This is the removable spray tank of a drone: 20 litres usable, pesticide-proof, lifted full by one hand, 120 a year. It rests on a rim round an opening in the deck; measure from the rim's top and the opening's middle, with right as seen from the front. The opening is 266 mm wide and 172 mm deep at the middle; its broad sides draw in by 10 degrees from 52 mm off centre, and its right rear corner is cut at 45 degrees, 20 mm from the end. Above the rim, a hood stands 130 mm ahead and a battery guide 101 mm behind. Below it there is 340 mm of room. Keepers 3 mm thick and 110 mm long reach in from both sides to 123 mm off centre, their undersides 61 mm down, with a 3 mm foam pad beneath. A filler neck with an 84 mm spigot and 100 mm flange sits 133 mm right and 201 mm up, tilted 30 degrees outward. An outlet in the middle of the floor and two drains have 20 mm spigots.

Twenty litres won't fit above the deck without a tall, tippy tank, so it hangs through the opening: about 11.7 litres below the rim and 11.5 above, with shoulders that rest on it.

Rotational moulding in HDPE makes this hollow shape in one piece, from a cheap tool that suits 120 a year, and HDPE resists the chemicals. The wall is 3 mm. Generous radii, 14 mm below and 8 mm above, help the powder flow. A panel sunk 4 mm stiffens each broad upper face.

The lower part is 262 x 168 mm and follows the opening with 1.8 mm of play, cut corner included, so it enters one way only. Rotational moulding holds about 1%, or 2.6 mm on the 262 mm, and there is 3.6 mm in all. A lower part 1 mm larger all round would have only 1.6 mm, and some tanks would jam. A full tank's broad sides will still bulge and rub, so try the first one full. A groove on each side takes the keepers; its ledge lies 2 mm below them, so the 3 mm pad is squeezed and presses the tank down.

The handle is moulded in and hollow. It leaves 50 mm for fingers, which is what a gloved hand that lifts the full 22 kg needs; a grip 24 mm lower would leave 26 mm, too little in thick gloves. Its right side leans away from the neck, to leave room for the cap. The neck and port holes are machined afterwards.

The model, in build123d:

```python
"""Tank. The rim's top lies at z = 633 and the opening's middle at x = y = 0; x runs to the right and y to the rear."""

import functools
from math import cos, radians, sin
from build123d import *

ARM_Z = 603
PLATE_T = 3
BLOCK_H = 50
DECK_FLOOR, DECK_ROOF = ARM_Z - BLOCK_H / 2, ARM_Z + BLOCK_H / 2
DECK_UNDER, DECK_TOP = DECK_FLOOR - PLATE_T, DECK_ROOF + PLATE_T
TANK_WALL = 3
TANK_BOTTOM = 330
TANK_HALF = 177
TANK_DEEP = 97
SUMP_HALF = 131  # with SUMP_DEEP, leaves 1.8 mm of play all round, as the moulding holds only 1%
SUMP_DEEP = 84
SUMP_R = 14
LINER_FLANGE_T = 2
TANK_UPPER = (((0, 0, DECK_TOP + LINER_FLANGE_T), 0, -90), ((0, 0, 826), 0, 90), ((TANK_HALF, 0, 700), 0, 0), ((0, TANK_DEEP, 700), 90, 0), ((166, 86, 700), 45, 0),
              ((0, TANK_DEEP, 785), 90, 42), ((TANK_HALF, 0, 792), 0, 48))
TANK_LOWER = (((0, 0, TANK_BOTTOM), 0, -90), ((0, 0, 700), 0, 90), ((SUMP_HALF, 0, 500), 0, 0), ((0, SUMP_DEEP, 500), 90, 0), ((52, SUMP_DEEP, 500), 80, 0))
HANDLE, HANDLE_EYE, HANDLE_T = ((-168, 780), (90, 780), (90, 812), (46, 901), (-109, 901), (-168, 790)), ((-128, 800), (58, 800), (34, 876), (-90, 876)), 38  # 50 mm under the grip, for a gloved hand
TANK_PANEL, PANEL_DEEP = ((-140, 652), (140, 652), (140, 748), (100, 772), (-100, 772), (-140, 748)), 4
NECK_AT = (130, 0, 829)
NECK_TILT = 30
NECK_D = 100
NECK_SEAT = 6
NECK_MOUTH = 84
DRAINS, OUTLET, PORT_D = ((100, -42), (-100, -42)), (0, 0), 20
SUMP_KEY = ((111.3, 73.3, 500), 45, 0)  # the right rear corner is cut off, so that the tank goes in one way only
KEEPER_T = PLATE_T
KEEPER_IN = 8
PAD_GAP = 2


def spot(place, *point):
    return (place * Pos(*point)).position


def facet(point, heading, lean, inset=0):
    h, l = radians(heading), radians(lean)
    return Plane(point, z_dir=(cos(h) * cos(l), sin(h) * cos(l), sin(l))).offset(-inset)


NECK = Pos(NECK_AT) * Rot(0, NECK_TILT, 0)


def rod(d, start, end):
    """A round bar between two points."""
    return Solid.make_cylinder(d / 2, (Vector(end) - Vector(start)).length, Plane(start, z_dir=Vector(end) - Vector(start)))


def faceted(facets, inset):
    """The convex body behind the facets and their mirror images."""
    with BuildPart(mode=Mode.PRIVATE) as body:
        Box(2000, 2000, 2000)
        for (x, y, z), heading, lean in facets:
            split(bisect_by=facet((x, y, z), heading, lean, inset), keep=Keep.BOTTOM)
            if x:
                split(bisect_by=facet((-x, y, z), 180 - heading, lean, inset), keep=Keep.BOTTOM)
    return body.part


def both_ways(facets):
    """The facets, and their mirror images in y."""
    return facets + tuple(((x, -y, z), -heading, lean) for (x, y, z), heading, lean in facets if y)


def sump_body(inset):
    """The tank's lower part, before its edges are rounded."""
    return split(faceted(both_ways(TANK_LOWER), inset), facet(*SUMP_KEY, inset), Keep.BOTTOM, mode=Mode.PRIVATE)


GROOVE_FLOOR, GROOVE_LEDGE = SUMP_HALF - KEEPER_IN - 4, DECK_UNDER - KEEPER_T - PAD_GAP  # 4 mm clear of the keepers' ends
KEEPER_GROOVE = [(GROOVE_FLOOR, GROOVE_LEDGE), (SUMP_HALF + 8, GROOVE_LEDGE), (SUMP_HALF + 8, DECK_UNDER + 14), (GROOVE_FLOOR, DECK_UNDER + 2)]


@functools.cache
def tank_form(inset):
    """The solid of the tank's skin, or of its inside."""
    with BuildPart(mode=Mode.PRIVATE) as form:
        for body, radius in ((faceted(both_ways(TANK_UPPER), inset), 8), (sump_body(inset), SUMP_R)):
            add(body.fillet(radius - inset, body.edges()))
        fillet(form.edges(Select.NEW), 3 + inset)
        with BuildPart(mode=Mode.PRIVATE) as handle:
            with BuildSketch(Plane.XZ) as side:
                Polygon(*HANDLE, align=None)
                Polygon(*HANDLE_EYE, align=None, mode=Mode.SUBTRACT)
                if inset:
                    offset(amount=-inset, kind=Kind.INTERSECTION)
                fillet(side.vertices().group_by(Axis.Y)[-1], 14 - inset)
                fillet([v for v in side.vertices() if abs(v.Y - HANDLE_EYE[2][1]) < 5], 5 + inset)
            extrude(amount=HANDLE_T / 2 - inset, both=True)
            fillet([e for e in handle.edges() if abs(e.center().Y) > 1 and e.center().Z > HANDLE_EYE[0][1] + 3 + inset], 8 - inset)
        add(handle.part)
        fillet(form.edges(Select.NEW), 3 + inset)
        with BuildSketch(Plane(NECK).offset(NECK_SEAT - inset)):
            Circle(NECK_D / 2 - inset)
        extrude(amount=-50)
        fillet(form.edges(Select.NEW), 3 + inset)
        for side in (Plane.XZ, Plane.XZ.rotated((0, 0, 180))):  # a sunk panel stiffens each broad face
            rims = []
            for depth, grow in ((TANK_DEEP - PANEL_DEEP - inset, 0), (TANK_DEEP + 1 - inset, 2 * (PANEL_DEEP + 1))):
                with BuildSketch(mode=Mode.PRIVATE) as rim:
                    Polygon(*TANK_PANEL, align=None)
                    offset(amount=grow - 4 + inset / 4, kind=Kind.INTERSECTION)
                rims.append(side.offset(depth) * rim.sketch)
            loft(rims, ruled=True, mode=Mode.SUBTRACT)
        with BuildSketch(Plane.XZ) as grooves:
            Polygon(*KEEPER_GROOVE, align=None)
            if inset:
                offset(amount=inset, kind=Kind.INTERSECTION)
            fillet(grooves.vertices().group_by(Axis.X)[0], 2 + inset)
            mirror(about=Plane.YZ)
        extrude(amount=TANK_DEEP, both=True, mode=Mode.SUBTRACT)
        fillet(form.edges(Select.NEW), 4 - inset)
    return form.part


with BuildPart() as tank:
    add(tank_form(0))
    add(tank_form(TANK_WALL), mode=Mode.SUBTRACT)
    add(rod(NECK_MOUTH, spot(NECK, 0, 0, NECK_SEAT + 1), spot(NECK, 0, 0, NECK_SEAT - 2 * TANK_WALL)), mode=Mode.SUBTRACT)
    with Locations(*[(x, y, TANK_BOTTOM) for x, y in (*DRAINS, OUTLET)]):
        Cylinder(PORT_D / 2, 4 * TANK_WALL, mode=Mode.SUBTRACT)

result = tank.part
```
